A capping spindle turns a bottle at 75 rpm with up to 1.4 N m, and this part links its gear motor to what sits above. Heights are from the top of the ledge it passes through, in a 58 mm hole. The motor's bracket lies at −20 mm. Its 8 mm shaft ends at +2 mm and has a flat 3 mm from the axis, from −16 mm up. A plastic cup, 42 mm across, stands at +22 mm, with an M4 screw in its centre and a hole for a 3 mm pin 10 mm off the axis. A closing disc with an 18.1 mm bore lies from −2 to +9 mm and has two holes for M3 screws on a 26 mm circle. Cream may run down it, and staff wipe it. Annual need: 12.

Everything here lies round one axis, so it is turned from bar. Stainless 303 cuts freely and stands wiping.

The lower part is 18 mm across and passes through the disc. At +9 mm it widens to 32 mm, which gives the disc a shoulder to be screwed against and the cup a broad seat. The total length is 37 mm, from −15 to +22 mm.

The bore is 18 mm deep and takes 17 mm of shaft. An M4 set screw presses on the flat 6 mm above the lower end, below the disc, where a key still reaches it. The cup's M4 thread ends well short of that bore.

Torque goes to the cup by a pressed-in 3 mm pin: 1.4 N m at 10 mm is 140 N. The centre screw clamps the cup so that this force does not shift it sideways.

The part in CadQuery (millimetres):

```python
"""Spindle hub. z = 0 is its lower end, 15 mm below the ledge's top.

The heights in SPINDLE_MOUNT, SPINDLE_DISC and SPINDLE_BAND count from the floor, with the ledge's top at 1025.
"""

import math
import cadquery as cq

PITCH = {2: 0.4, 2.5: 0.45, 3: 0.5, 4: 0.7, 5: 0.8, 6: 1, 8: 1.25, 12: 1.75}
PRESS = 0.02
LEAD_IN = 0.3


def polar(diameter, angles):
    return [(diameter / 2 * math.cos(math.radians(a)), diameter / 2 * math.sin(math.radians(a))) for a in angles]


SPINDLE_MOUNT = 1005
SPINDLE_SHAFT = 8
SPINDLE_DISC = (52, 1023, 1034)
SPINDLE_BAND = (32, 1047)
SPINDLE_DISC_SCREWS = polar(26, (90, 270))


def blind_thread(spots, size, depth):
    """A tapped hole, with the tap drill three pitches deeper."""
    return spots.cboreHole(round(size - PITCH[size], 1), size, depth, depth + 3 * PITCH[size])


HUB_D, HUB_BOTTOM, HUB_PIN = 18, SPINDLE_MOUNT + 5, (10, 0)
HUB_LONG, HUB_SET = SPINDLE_BAND[1] - HUB_BOTTOM, 6

band = SPINDLE_DISC[2] - HUB_BOTTOM
top = cq.Workplane("XY", origin=(0, 0, HUB_LONG))
underside = cq.Workplane(cq.Plane(origin=(0, 0, band), xDir=(1, 0, 0), normal=(0, 0, -1)))

head = (
    cq.Workplane("XY", origin=(0, 0, band))
    .circle(SPINDLE_BAND[0] / 2)
    .extrude(HUB_LONG - band)
    .edges("%CIRCLE")
    .chamfer(LEAD_IN)
)
hub = (
    cq.Workplane("XY")
    .circle(HUB_D / 2)
    .extrude(band)
    .faces("<Z")
    .edges()
    .chamfer(LEAD_IN)
    .union(head)
)

hub = hub.copyWorkplane(cq.Workplane("XY")).circle(SPINDLE_SHAFT / 2).cutBlind(18)
hub = hub.copyWorkplane(cq.Workplane("YZ", origin=(0, 0, HUB_SET))).circle(4 / 2).cutBlind(HUB_D)
hub = blind_thread(hub.copyWorkplane(top).pushPoints([(0, 0)]), 4, 10)
hub = hub.copyWorkplane(top).pushPoints([HUB_PIN]).hole(3 - PRESS / 2, 5)
hub = blind_thread(hub.copyWorkplane(underside).pushPoints(SPINDLE_DISC_SCREWS), 3, 6) if False else hub.cut(
    cq.Workplane("XY", origin=(0, 0, band)).pushPoints(SPINDLE_DISC_SCREWS).circle(3 / 2).extrude(6)
).cut(
    cq.Workplane("XY", origin=(0, 0, band))
    .pushPoints(SPINDLE_DISC_SCREWS)
    .circle(round(3 - PITCH[3], 1) / 2)
    .extrude(6 + 3 * PITCH[3])
)

result = hub
```
